Datum for this housing is its front seat on the motor's rear shield; depths run rearward. Angles run anticlockwise from the right, seen from the output end. It holds the tachometer's stator and board, and supports the cover and encoder behind.

- Shield: 128 recess, 5 deep; four M5 threads on a 106 circle at 45°.
- Stator core: 60 outside, from 16 to 24 deep. Its winding spans 38 to 52 mm diameter and stands out 4.8 at each end.
- Board: 90 across, front face 35.5 deep; three M3 screws on a 79 circle at 30°, 150° and 270°.
- Cover: 122 spigot, 5.2 long, seated 47 deep; four M4 screws on a 106 circle at 0° and 90°, reaching 8 in.
- Signal socket: radial at 112.5°, 27 deep; body 19.6, flange 26 square, four M2.5 screws on a 20 square.

IP65, coolant outside. 2,000 a year.

Five neighbours meet in this part, which needs a collar, bosses, posts and a pad for them, so it is die-cast in A380 and machined only at its seats, threads and holes.

It is a 130 mm drum, 52 long, with a 5 mm floor in front. A collar rises from the floor and holds the core in a 60 mm seat. The core stops against a shoulder with a 57 mm throat, which clears the winding. Four bosses take the cover's M4 threads, 10 deep, and three posts carry the board.

The front spigot is turned to 127.96 with a groove for a 1.5 mm O-ring. The M5 screws go in from inside, so their heads need no seal of their own.

The die parts 27 mm from the front, through the middle of the socket's pad. The pad can then draft both ways without a slide. It is milled flat 65 from the axis and bored 20 mm. Behind it the wall is thickened to keep the M2.5 threads blind. A second pad at 67.5° stays blank.

The part in FreeCAD (millimetres):

```python
"""Tacho housing. z = 0 is its front seat and z runs forward, so depths are negative.

HOUSING_END, TACHO_AT, TACHO_STACK_AT and BOARD_AT count from the motor's flange face.
"""

import FreeCAD as App
import Part
from FreeCAD import Vector
from math import cos, radians, sin, tan

FLANGE_T = 15
SPIGOT_PLAY = 0.04
LEAD_IN, STOCK, DRAFT = 0.5, 0.6, 1.5
PITCH = {2.5: 0.45, 3: 0.5, 4: 0.7, 5: 0.8, 8: 1.25, 12: 1.75}
CLEAR = {2.5: 2.9, 3: 3.4, 4: 4.5, 5: 5.5, 8: 9}
DRILL_POINT = 118
PILOT_PIN = {4: (3.1, 8), 5: (4, 10.5)}  # cored ahead of the tap drill: diameter, depth
BIG_CORD, SMALL_CORD = 2, 1.5
HOUSING_L = 415
HOUSING_END = -FLANGE_T - HOUSING_L
REAR_L = 25
BOSS_D, BOSS_CIRCLE, RECESS_L = 10, 106, 5
TACHO_D, TACHO_L, TACHO_AT, TACHO_PARTING = 130, 52, HOUSING_END - REAR_L + RECESS_L, -27
TACHO_SPIGOT, TACHO_BAND, TACHO_FLOOR, TACHO_INSIDE = 128, 4.5, 5, 118
PAD_ANGLES, PAD, PAD_R = (112.5, 67.5), 30, 65.5
TACHO_SOCKET_HOLE, TACHO_SOCKET_DEEP, TACHO_SOCKET_SCREWS = 20, 10, 20
TACHO_STATOR_D = 60
TACHO_STACK_L = 8
TACHO_STACK_AT = -474
BOARD_AT = -485.5
POST_CIRCLE = 79
POST_ANGLE = 30
COVER_SPIGOT = 122
ORIGIN, AXIS = Vector(0, 0, 0), Vector(0, 0, 1)


def polar(radius, angle):
    return radius * cos(radians(angle)), radius * sin(radians(angle))


def polar_locations(radius, count, start=0):
    angles = [start + i * 360 / count for i in range(count)]
    return [App.Placement(Vector(*polar(radius, angle), 0), App.Rotation(AXIS, angle)) for angle in angles]


def placed(shape, placements):
    """A copy of the shape at each placement."""
    return [shape.transformed(placement.toMatrix()) for placement in placements]


def half_section(*points):
    """Corners (radius, z); a third number rounds the corner."""
    corners = [Vector(point[0], 0, point[1]) for point in points]
    stops = []
    for i, point in enumerate(points):
        at = corners[i]
        if len(point) == 2:
            stops.append([at])
            continue
        corner = point[2]
        back = (corners[i - 1] - at).normalize()
        ahead = (corners[(i + 1) % len(corners)] - at).normalize()
        half = back.getAngle(ahead) / 2
        reach = corner / tan(half)
        middle = at + (back + ahead).normalize() * (corner / sin(half) - corner)
        stops.append([at + back * reach, middle, at + ahead * reach])
    edges = []
    for i, stop in enumerate(stops):
        edges.append(Part.LineSegment(stops[i - 1][-1], stop[0]).toShape())
        if len(stop) == 3:
            edges.append(Part.Arc(*stop).toShape())
    return Part.Face(Part.Wire(edges))


def band(inner, outer, z0, z1):
    """Half section of a plain ring."""
    return half_section((inner, z0), (outer, z0), (outer, z1), (inner, z1))


def radial(angle, radius, z):
    """A placement whose z faces outward from the shaft, its x along the shaft."""
    turn = App.Rotation(AXIS, angle) * App.Rotation(Vector(0, 1, 0), 90)
    return App.Placement(Vector(*polar(radius, angle), z), turn)


def facing_rear(z):
    return App.Placement(Vector(0, 0, z), App.Rotation(Vector(1, 0, 0), 180))


def cord_groove(diameter, middle, cord):
    """Floor, rim and flanks of the groove for an O-ring in a spigot: 20% squeeze, 75% fill."""
    width = 2.7 if cord == BIG_CORD else 2
    return diameter / 2 - 0.8 * cord, diameter / 2 + 1, middle - width / 2, middle + width / 2


def tap_drill(size, depth):
    """Diameter and full depth of the core hole under a thread."""
    pitch = PITCH[size]
    return round(size - pitch, 2), round(depth + 2 * pitch, 1)


def tapped_hole(size, depth):
    """A thread at its major diameter, with the core hole and the drill's point below it."""
    core, drilled = tap_drill(size, depth)
    point = core / 2 / tan(radians(DRILL_POINT / 2))
    section = half_section((0, 0), (size / 2, 0), (size / 2, -depth), (core / 2, -depth), (core / 2, -drilled), (0, -drilled - point))
    return section.revolve(ORIGIN, AXIS, 360)


def cored_hole(diameter, depth):
    """What a tapered pin of the die leaves."""
    tip = diameter / 2 - depth * tan(radians(DRAFT))
    return Part.makeCone(diameter / 2, tip, depth, ORIGIN, Vector(0, 0, -1))


def slot(length, width, z):
    x, r = (length - width) / 2, width / 2
    return Part.Wire([
        Part.LineSegment(Vector(-x, -r, z), Vector(x, -r, z)).toShape(),
        Part.Arc(Vector(x, -r, z), Vector(x + r, 0, z), Vector(x, r, z)).toShape(),
        Part.LineSegment(Vector(x, r, z), Vector(-x, r, z)).toShape(),
        Part.Arc(Vector(-x, r, z), Vector(-x - r, 0, z), Vector(-x, -r, z)).toShape(),
    ])


def rounded_rectangle(length, width, corner, z):
    x, y = length / 2 - corner, width / 2 - corner
    edges = []
    for cx, cy, angle, nx, ny in ((x, -y, -90, x, y), (x, y, 0, -x, y), (-x, y, 90, -x, -y), (-x, -y, 180, x, -y)):
        centre = Vector(cx, cy, z)
        start, middle, end = [centre + Vector(*polar(corner, angle + turn), 0) for turn in (0, 45, 90)]
        following = Vector(nx, ny, z) + Vector(*polar(corner, angle + 90), 0)
        edges.append(Part.Arc(start, middle, end).toShape())
        edges.append(Part.LineSegment(end, following).toShape())
    return Part.Wire(edges)


def drafted_slot(length, width, height):
    inset = height * tan(radians(DRAFT))
    return Part.makeLoft([slot(length, width, 0), slot(length - 2 * inset, width - 2 * inset, height)], True, True)


def drafted_rectangle(length, width, corner, height):
    inset = height * tan(radians(DRAFT))
    foot = rounded_rectangle(length, width, corner, 0)
    tip = rounded_rectangle(length - 2 * inset, width - 2 * inset, corner - inset, height)
    return Part.makeLoft([foot, tip], True, True)


TACHO_SPIGOT_R = (TACHO_SPIGOT - SPIGOT_PLAY) / 2
TACHO_SHOULDER = TACHO_STACK_AT + TACHO_STACK_L - TACHO_AT
TACHO_BOSS_END, TACHO_SEAT, TACHO_POST_END = TACHO_STACK_AT - TACHO_AT, RECESS_L - TACHO_L, BOARD_AT - TACHO_AT
TACHO_THROAT = TACHO_STATOR_D / 2 - 1.5
TACHO_FRONT = [(TACHO_THROAT, 0), (TACHO_SPIGOT_R - 0.3, 0), (TACHO_SPIGOT_R, -0.3), (TACHO_SPIGOT_R, -RECESS_L - 0.4), (TACHO_D / 2 + 1, -RECESS_L - 0.4)]
TACHO_STATOR_SEAT = [(TACHO_STATOR_D / 2 + LEAD_IN, TACHO_BOSS_END), (TACHO_STATOR_D / 2, TACHO_BOSS_END + LEAD_IN), (TACHO_STATOR_D / 2, TACHO_SHOULDER), (TACHO_THROAT, TACHO_SHOULDER)]
TACHO_RECESS = [(COVER_SPIGOT / 2 + LEAD_IN, -TACHO_L), (COVER_SPIGOT / 2, LEAD_IN - TACHO_L), (COVER_SPIGOT / 2, TACHO_SEAT), (BOSS_CIRCLE / 2 - 7, TACHO_SEAT)]
TACHO_RIM = [(COVER_SPIGOT / 2 - 1, -TACHO_L), (TACHO_SPIGOT / 2 - 0.3, -TACHO_L), (TACHO_SPIGOT / 2, 0.3 - TACHO_L), (TACHO_SPIGOT / 2, TACHO_BAND - TACHO_L), (TACHO_D / 2 + 1, TACHO_BAND - TACHO_L)]
TACHO_GROOVE = cord_groove(TACHO_SPIGOT, -RECESS_L / 2, SMALL_CORD)
POST_THREAD, COVER_THREAD, SOCKET_THREAD = 8, 10, 4.5


def tacho_housing_casting():
    k, r, inside = STOCK, TACHO_D / 2, TACHO_INSIDE / 2
    low, high = TACHO_PARTING - PAD / 2, TACHO_PARTING + PAD / 2
    pad_side = [(r - 4, low), (PAD_R - 0.3, low), (PAD_R, TACHO_PARTING), (PAD_R - 0.3, high), (r - 4, high)]
    wide, narrow = PAD / 2, PAD / 2 - PAD / 2 * tan(radians(DRAFT))
    pad_front = [(-narrow, low), (narrow, low), (wide, TACHO_PARTING), (narrow, high), (-narrow, high), (-wide, TACHO_PARTING)]
    front = Part.Face(Part.makePolygon([Vector(r - 5, y, z) for y, z in pad_front + pad_front[:1]]))
    side = half_section(*pad_side)
    side.translate(Vector(0, -PAD, 0))
    pad = front.extrude(Vector(8, 0, 0)).common(side.extrude(Vector(0, 2 * PAD, 0)))

    body = half_section(
        (TACHO_THROAT - 0.8, k), (r - 0.5, k), (r, TACHO_PARTING), (r - 0.5, -TACHO_L - k), (inside + 1.3, -TACHO_L - k), (inside, -TACHO_FLOOR, 1),
        (TACHO_THROAT + 6, -TACHO_FLOOR, 1.5), (TACHO_THROAT + 5.4, TACHO_BOSS_END), (TACHO_STATOR_D / 2 - 0.4, TACHO_BOSS_END),
        (TACHO_STATOR_D / 2 - 0.8, TACHO_SHOULDER - k), (TACHO_THROAT - 0.3, TACHO_SHOULDER - k)).revolve(ORIGIN, AXIS, 360)

    added = [pad.rotated(ORIGIN, AXIS, angle) for angle in PAD_ANGLES]
    foot = facing_rear(1 - TACHO_FLOOR)
    boss = drafted_slot(BOSS_D + 6, BOSS_D + 0.2, 1 - TACHO_FLOOR - TACHO_SEAT + k)
    added += placed(boss, [foot * p for p in polar_locations(BOSS_CIRCLE / 2 + 2.5, 4)])
    post = drafted_slot(13, 7.8, 1 - TACHO_FLOOR - TACHO_POST_END)
    added += placed(post, [foot * p for p in polar_locations(POST_CIRCLE / 2 - 2.5, 3, -POST_ANGLE)])
    backing = drafted_rectangle(6, 27, 1.5, PAD / 2 - TACHO_PARTING - TACHO_FLOOR + 1)  # keeps the socket's threads blind
    added += placed(backing, [foot * p for p in polar_locations(inside + 0.3, 1, -PAD_ANGLES[0])])
    casting = body.multiFuse(added).removeSplitter()

    top = App.Placement(Vector(0, 0, k), App.Rotation())
    cores = placed(cored_hole(7, 26), [top * p for p in polar_locations(BOSS_CIRCLE / 2 + 3.5, 4)])
    cores += placed(cored_hole(4.6, 13), [top * p for p in polar_locations(POST_CIRCLE / 2 - 3.5, 3, POST_ANGLE)])
    cores += placed(cored_hole(*PILOT_PIN[4]), [facing_rear(TACHO_SEAT - k) * p for p in polar_locations(BOSS_CIRCLE / 2, 4)])
    return casting.cut(cores)


clear = TACHO_D / 2 + 4
machined = half_section(*TACHO_FRONT, (clear, TACHO_FRONT[-1][1]), (clear, TACHO_RIM[-1][1]), *TACHO_RIM[:0:-1], *TACHO_RECESS, (TACHO_STATOR_D / 2 + LEAD_IN, TACHO_SEAT), *TACHO_STATOR_SEAT)
housing = tacho_housing_casting().common(machined.revolve(ORIGIN, AXIS, 360))
housing = housing.cut(band(*TACHO_GROOVE).revolve(ORIGIN, AXIS, 360))

socket = radial(PAD_ANGLES[0], PAD_R - 0.5, TACHO_PARTING)
pad_facing = Part.makeBox(PAD + 4, PAD + 1, 2, Vector(-(PAD + 4) / 2, -(PAD + 1) / 2, 0))
housing = housing.cut(pad_facing.transformed(socket.toMatrix()))

down = Vector(0, 0, -1)
holes = placed(Part.makeCylinder(CLEAR[5] / 2, TACHO_FLOOR + 2, ORIGIN, down), polar_locations(BOSS_CIRCLE / 2, 4, 45))
holes += placed(tapped_hole(4, COVER_THREAD), [facing_rear(TACHO_SEAT) * p for p in polar_locations(BOSS_CIRCLE / 2, 4)])
holes += placed(tapped_hole(3, POST_THREAD), [facing_rear(TACHO_POST_END) * p for p in polar_locations(POST_CIRCLE / 2, 3, -POST_ANGLE)])
holes += placed(Part.makeCylinder(TACHO_SOCKET_HOLE / 2, TACHO_SOCKET_DEEP, ORIGIN, down), [socket])
half = TACHO_SOCKET_SCREWS / 2
screws = [App.Placement(Vector(x, y, 0), App.Rotation()) for x in (-half, half) for y in (-half, half)]
holes += placed(tapped_hole(2.5, SOCKET_THREAD), [socket * p for p in screws])

result = housing.cut(holes).removeSplitter()
Part.show(result)
```
